A magnet lies at the bottom of a blind hole in a PVC safety key. Something must close the hole above it.
- Hole: 8.1 mm across, open at the top.
- From the magnet's upper face to the lower edge of a cross hole for a cord there are 21.5 mm. The cross hole must stay open.
- The magnet is 8 mm across. It must not shift upward, even when steel pulls on it with 10 N.
- Pool water must not reach the magnet, whose plating would corrode.
- It is never opened again.
- One a year.

Water is the harder demand, since 10 N is little. A plug of the same PVC as the key can be solvent-cemented, which fuses the two and needs neither thread nor O-ring.

I turn it to 8.0 mm, leaving 0.05 mm all round for the cement. It fills the hole from the magnet up, 21 mm long, and stops 0.5 mm below the cord's hole. The full length gives a long path against leaks and 530 mm² of joint, so 10 N loads the cement with only 0.02 MPa. It also leaves no empty space for the magnet to move in.

Both ends have a 0.3 mm chamfer, so the plug starts easily and doesn't scrape the cement off the wall.

A 1.5 mm hole along the plug's axis, right through, lets the air out. A solid plug would give it no way: once the plug is below the cord's hole, wet cement shuts the gap and 1.1 cm³ of air is caught above the magnet. That air would push the plug back up or blow a channel through the cement, which then lets water in. When the cement has set, the 1.5 mm hole is filled with epoxy from the bottom up, through a 0.8 mm needle. Its mouths have the same 0.3 mm chamfer, which guides the needle in.

CAD program (CadQuery, mm):

```python
"""Key plug. Solvent-cemented into the key under the lanyard's hole; it holds the magnet down and keeps it dry."""

import cadquery as cq

MAGNET = (8, 4)
KEY_PLUG_L = 21

bore = 1.5  # lets the air out; filled with epoxy when the cement has set
outside = MAGNET[0]
height = KEY_PLUG_L
edge = 0.3

ring = (
    cq.Workplane("XY")
    .circle(outside / 2)
    .circle(bore / 2)
    .extrude(height)
    .edges("%CIRCLE")
    .chamfer(edge)
)

result = ring
```
